A palm-sized fur ball hangs from a bag by this piece on its crown.

What it has to do:
- Go round a fixed bar, 4 mm across and 12 mm long between two posts. The bar is closed at both ends, so the piece must be threaded and then joined.
- Leave the coat through a slot about 13 x 6 mm, centred 7.5 mm from the bar's axis.
- Show at least 10 mm outside the coat, and reach no more than 30 mm from the bar's axis, for the carton's sake.
- Bear a snatch of 70 N away from the bar.
- Stay neat, indoors or on a bag. 150,000 a year.

A ribbon 10 wide and 0.5 thick leaves 1 mm to each post. Both legs share the 70 N, so each carries 35 N on 5 mm², or 7 MPa. The join is the weaker place, so the ends lie flat along each other for 13 mm, to give a bar tack room.

The ribbon is cut hot, which melts the edges so that they can't fray, and folded hot over a form so that it keeps its shape.

It wraps the bar with 0.05 to spare and runs up in two straight legs. Above the lap both legs lean in at 18° to a tight fold of 0.9 radius, which gives a neat, closed tip. The tip stands 21 from the bar's axis, so about 13 shows outside the coat.

The model, in FreeCAD:

```python
"""Loop."""

import math
import FreeCAD as App
import Part
from FreeCAD import Vector

RIBBON_W = 10
RIBBON_T = 0.5
BAR_D = 4
LOOP_LEG, LOOP_LAP, LOOP_TAPER, LOOP_BELLY_R, LOOP_FOLD_R = 13.5, 1.5 * RIBBON_W, 18, 8, 0.9
LOOP_R = (BAR_D + RIBBON_T) / 2 + 0.05
LOOP_SLANT = (LOOP_R + (RIBBON_T + 0.05) / 2 - LOOP_BELLY_R * (1 - math.cos(math.radians(LOOP_TAPER))) - LOOP_FOLD_R * math.cos(math.radians(LOOP_TAPER))) / math.sin(math.radians(LOOP_TAPER))
LOOP_RUNS = [(LOOP_LEG - 0.5, LOOP_R, 180), (LOOP_LEG, LOOP_BELLY_R, LOOP_TAPER), (LOOP_SLANT, LOOP_FOLD_R, 180 - 2 * LOOP_TAPER), (LOOP_SLANT, LOOP_BELLY_R, LOOP_TAPER), (LOOP_LAP + 0.5, 0, 0)]

X = Vector(1, 0, 0)


def ribbon_side(offset):
    """Edges, start and end of one side of the ribbon, offset towards the inside of the bends."""
    start = Vector(-RIBBON_W / 2, LOOP_R - offset, LOOP_RUNS[0][0])
    at, way = start, Vector(0, 0, -1)
    edges = []
    for length, radius, angle in LOOP_RUNS:
        end = at + way * length
        edges.append(Part.LineSegment(at, end).toShape())
        at = end
        if angle:
            center = at + way.cross(X) * (radius - offset)
            arm = at - center
            middle = center + App.Rotation(X, -angle / 2).multVec(arm)
            end = center + App.Rotation(X, -angle).multVec(arm)
            edges.append(Part.Arc(at, middle, end).toShape())
            at, way = end, App.Rotation(X, -angle).multVec(way)
    return edges, start, at


inner, inner_start, inner_end = ribbon_side(RIBBON_T / 2)
outer, outer_start, outer_end = ribbon_side(-RIBBON_T / 2)
tail = Part.LineSegment(inner_end, outer_end).toShape()
head = Part.LineSegment(outer_start, inner_start).toShape()
profile = Part.Face(Part.Wire(inner + [tail] + outer[::-1] + [head]))
loop = profile.extrude(Vector(RIBBON_W, 0, 0))

result = loop
Part.show(result)
```
